The shoulder drive of an underwater arm sits in a milled shell. Its cover also bears two shafts. Datum: shoulder axis; x rearwards, z up, depth from the shell's rim.

- Shell: rim x −22 to 136, z ±23, front corners R14; behind the rim it runs on to x 145.5 and stands 3.5 outside it; its room is up to 41 mm high.
- Rim: M2 threads at (−15.6, ±17.5) and x 43, 86, 129, z ±20.4. Dowels of 2.5 mm stand 3.2 out at (50, 20.7) and (120, −20.7), ±0.04 apart.
- Output shaft: 15 mm, passes out at (0, 0); 520 N. The gear on it has a 23 mm recess whose floor is 5.4 inside.
- Second shaft: 10 mm, ends 2.4 outside the rim at (24.2, 6.9); 420 N.
- A fork swings past 4 outside.
- An M4 × 5 leak-test plug at (127, 0).
- Water at 0.2 MPa. 10 a year.

Only 4 mm is free under the fork, so the plate is 3.5 mm thick and clears it by 0.5. Over the 41 mm room the water bends it with 0.75 × 0.2 × (41 / 3.5)² = 21 MPa, which aluminium bears easily.

That is too thin for the output shaft's bearing. A 22 mm boss reaches 5.3 mm into the gear's recess and makes room for an 18 mm seat, 7.6 mm deep, for a bronze bush with an O-ring outside it. A 1.2 mm lip holds the ring in. The second shaft's bush has a 13 mm seat, 2.5 mm deep, which leaves 1 mm of closed wall. A small boss gives the test plug its full 5 mm of thread.

Both bush seats must line up with the shell. They are milled in one set-up with the dowel holes: a reamed one in front that places the cover, and a slot behind that allows ±0.12 mm of scatter. A 1 mm O-ring lies in a groove inside all screws and dowels.

CAD program (FreeCAD, mm):

```python
"""Arm base cover."""

import math
import FreeCAD as App
import Part
from FreeCAD import Vector

CLEARANCE = {2: 2.4, 2.5: 2.9, 3: 3.4, 4: 4.5}  # ISO 273 medium
SINK = 2.24  # ISO 10642 head, in screw diameters
RUN = 0.04
THIN_GROOVE = 1.3
THIN_DEPTH = 0.8
THIN_LAND = 0.9
SEAL_GAP = 0.2
DOWEL_D = 2.5
DOWEL_SLOT_RUN, DOWEL_SLOT_LEAD = 0.1, 0.3  # the rear dowel's slot in a lid or cover: how far it runs each way, and its lead-in
PLUS_Y = Vector(0, 1, 0)
MINUS_Y = Vector(0, -1, 0)
SIDES = (-1, 1)


def polar(radius, angle):
    return radius * math.cos(math.radians(angle)), radius * math.sin(math.radians(angle))


TEST_PLUG, PLUG_L = 4, 5  # M4 leak-test port in each compartment
PAD = 6.2
SPUR_MODULE = 0.8
PINION_TEETH = 17
OUTPUT_TEETH = 46
LAY_D = 10
LAY_ANGLE = 16
LAY_AT = polar(SPUR_MODULE * (PINION_TEETH + OUTPUT_TEETH) / 2, LAY_ANGLE)
BUSH_WALL = 1.5
LINK_HALF, LINK_SIDE, LINK_NOSE, LINK_CORNER, LINK_INNER = 23, 15, -22, 14, 11.5
COVER_END = 136
GEAR_ROOM = (-19.5, 36, 20.5)
MOTOR_ROOM = (133, 17.2)
COVER_SCREWS = [(x, s * z) for x, z in ((-15.6, 17.5), (43, 20.4), (86, 20.4), (129, 20.4)) for s in SIDES]
COVER_DOWELS = ((50, 20.7), (120, -20.7))
COVER_PLUG, COVER_BUSH_L, COVER_BOSS = (127, 0), 2.5, 22
CROSS_D = 15
LIP = 1.2


def outline(*corners):
    """A polygon; a third number rounds that corner."""
    points = [Vector(c[0], c[1], 0) for c in corners]
    ends, arcs = [], []
    for i, corner in enumerate(corners):
        p = points[i]
        r = corner[2] if len(corner) > 2 else 0
        if not r:
            ends.append((p, p))
            arcs.append(None)
            continue
        u = (points[i - 1] - p).normalize()
        v = (points[(i + 1) % len(points)] - p).normalize()
        half = u.getAngle(v) / 2
        start, end = p + u * (r / math.tan(half)), p + v * (r / math.tan(half))
        middle = p + (u + v).normalize() * (r / math.sin(half) - r)
        ends.append((start, end))
        arcs.append(Part.Arc(start, middle, end).toShape())
    edges = []
    for i, arc in enumerate(arcs):
        edges.append(Part.LineSegment(ends[i - 1][1], ends[i][0]).toShape())
        if arc:
            edges.append(arc)
    return Part.Face(Part.Wire(edges))


def mirrored(*half):
    """A polygon that is symmetric about the x axis."""
    return outline(*half, *[(c[0], -c[1], *c[2:]) for c in reversed(half)])


def slot(a, b, width):
    along = (b - a).normalize() * (width / 2)
    across = Vector(-along.y, along.x, 0)
    return Part.Face(Part.Wire([
        Part.LineSegment(a - across, b - across).toShape(),
        Part.Arc(b - across, b + along, b + across).toShape(),
        Part.LineSegment(b + across, a + across).toShape(),
        Part.Arc(a + across, a - along, a - across).toShape(),
    ]))


def along_y(sketch, y0, y1):
    """The sketch is drawn in x and z."""
    face = sketch.rotated(Vector(0, 0, 0), Vector(1, 0, 0), 90)
    return face.translated(Vector(0, y0, 0)).extrude(Vector(0, y1 - y0, 0))


def bore(at, way, d, depth):
    """A hole with a 0.3 mm chamfer at its mouth."""
    return [Part.makeCylinder(d / 2, depth, at, way), Part.makeCone(d / 2 + 0.3, d / 2, 0.3, at, way)]


def sink(at, way, d, depth):
    """A clearance hole for a countersunk screw."""
    r, head = CLEARANCE[d] / 2, SINK * d / 2
    return [Part.makeCylinder(r, depth, at, way), Part.makeCone(head, r, head - r, at, way)]


def dowel_slot(pair):
    """The front dowel places a lid or cover; the rear one only clocks it, in a slot that points at the front one."""
    front, rear = [Vector(x, z, 0) for x, z in pair]
    reach = (rear - front).normalize() * DOWEL_SLOT_RUN
    return slot(rear - reach, rear + reach, DOWEL_D + RUN)


def link_plan(back, corner=0):
    return mirrored((LINK_NOSE, LINK_HALF, LINK_CORNER), (back, LINK_HALF, corner))


def link_room():
    (front, step, wide), (back, narrow) = GEAR_ROOM, MOTOR_ROOM
    return mirrored((front, wide, -front), (step - 3, wide, 4), (step + 3, narrow, 4), (back, narrow, 4))


def seal_groove():
    """The groove of an O-ring that is laid around the link's room."""
    room = link_room()
    outer = room.makeOffset2D(THIN_LAND + THIN_GROOVE / 2)
    inner = room.makeOffset2D(THIN_LAND - THIN_GROOVE / 2)
    y0, y1 = LINK_INNER, LINK_INNER + THIN_DEPTH
    return along_y(outer, y0, y1).cut(along_y(inner, y0, y1))


def cover_holes(worm_side):
    dowel_x, dowel_z = COVER_DOWELS[0]
    thick = LINK_SIDE - LINK_INNER
    holes = bore(Vector(0, PAD, 0), PLUS_Y, CROSS_D + 2 * BUSH_WALL, LINK_SIDE - LIP - PAD)
    holes.append(Part.makeCylinder((CROSS_D + SEAL_GAP) / 2, LIP, Vector(0, LINK_SIDE, 0), MINUS_Y))
    holes += bore(Vector(LAY_AT[0], LINK_INNER, -worm_side * LAY_AT[1]), PLUS_Y, LAY_D + 2 * BUSH_WALL, COVER_BUSH_L)
    holes += bore(Vector(dowel_x, LINK_INNER, dowel_z), PLUS_Y, DOWEL_D, thick)
    for x, z in COVER_SCREWS:
        holes += sink(Vector(x, LINK_SIDE, z), MINUS_Y, 2, thick)
    holes.append(Part.makeCylinder(TEST_PLUG / 2, PLUG_L, Vector(COVER_PLUG[0], LINK_SIDE, COVER_PLUG[1]), MINUS_Y))
    return holes


def make_link_cover(worm_side):
    """Its bush seats and dowel holes are cut in one set-up. y points outwards, and the shell's rim lies at y = 11.5."""
    cover = along_y(link_plan(COVER_END - 0.2), LINK_INNER, LINK_SIDE)
    cover = cover.cut(along_y(dowel_slot(COVER_DOWELS), LINK_INNER, LINK_SIDE))
    rear = Vector(COVER_DOWELS[1][0], LINK_INNER, COVER_DOWELS[1][1])
    mouth = [e for e in cover.Edges
             if e.BoundBox.YMax < LINK_INNER + 0.01 and (e.CenterOfMass - rear).Length < DOWEL_D]
    cover = cover.makeChamfer(DOWEL_SLOT_LEAD, mouth)
    boss = Part.makeCylinder(COVER_BOSS / 2, LINK_INNER - PAD, Vector(0, PAD, 0), PLUS_Y)
    plug_y = LINK_SIDE - PLUG_L
    plug = Part.makeCylinder(TEST_PLUG, LINK_INNER - plug_y, Vector(COVER_PLUG[0], plug_y, COVER_PLUG[1]), PLUS_Y)
    cover = cover.fuse([boss, plug]).removeSplitter()
    cover = cover.cut(seal_groove())
    for hole in cover_holes(worm_side):
        cover = cover.cut(hole)
    return cover.removeSplitter()


result = make_link_cover(-1)
Part.show(result)
```
